The runners of a farm drone are 18 mm metal tubes, open at both ends, and each end needs a shoe. It should close the tube, keep metal off the ground and soften the touchdown. Take the tube's axis and its end face as datum. The fittings that join the legs to the runner hang 12 mm below the axis and mustn't touch flat ground when the drone stands on it; the nearest begins 151 mm back from the tube's end. A hard landing puts 210 N on one shoe, across the tube. It will be dragged over stones, left in the sun and splashed with crop chemicals. It must stay on without hardware and be replaceable by hand. 12,000 a year, four to each aircraft.

EPDM suits sun, water and scuffing, and it can hold itself on by stretch. The bore is 17.6 mm for the 18 mm tube, and it grips over about 40 mm of length. The mouth flares to 18.8 mm so that it starts easily.

The body is 28 mm across. That puts the axis 14 mm above the ground and leaves the leg fittings 2 mm clear before any load comes on. Where it lands, the rubber is 5.2 mm thick under the tube, and 6 mm closes the end. Behind that it tapers to about 2.4 mm, since the rear only has to grip and thin rubber stretches on more easily. The nose is bevelled so that it rides over stones. Two shallow grooves run round the thick part. It is pressed round a core for the bore.

The model, in OpenSCAD:

```openscad
// Skid foot. z runs along the tube's axis from the shoe's closed outer end; the tube's end face lies at z = 6.

$fn = 96;
eps = 0.01;

SKID_D = 18;
FOOT_D = 28;
FOOT_L = 48;
FOOT_END = 6;
FOOT_GROOVES = [11, 21];

// Smaller than the skid, so that the rubber grips it.
module foot_core() {
    r = SKID_D / 2;
    polygon([
        [0, FOOT_END],
        [r - 0.2, FOOT_END],
        [r - 0.2, FOOT_L - 1],
        [r + 0.4, FOOT_L],
        [r + 0.4, FOOT_L + eps],
        [0, FOOT_L + eps]
    ]);
}

module foot_profile() {
    r = FOOT_D / 2;
    grooves = [
        for (z = FOOT_GROOVES)
            each [[r, z - 1], [r - 0.8, z - 0.5], [r - 0.8, z + 0.5], [r, z + 1]]
    ];
    polygon([
        [0, 0],
        [r - 4, 0],
        [r - 1.2, 1.2],
        [r, 4],
        each grooves,
        [r, 25],
        [SKID_D / 2 + 2.2, FOOT_L - 6],
        [SKID_D / 2 + 2, FOOT_L],
        [0, FOOT_L]
    ]);
}

module foot() {
    rotate_extrude()
        difference() {
            foot_profile();
            foot_core();
        }
}

foot();
```
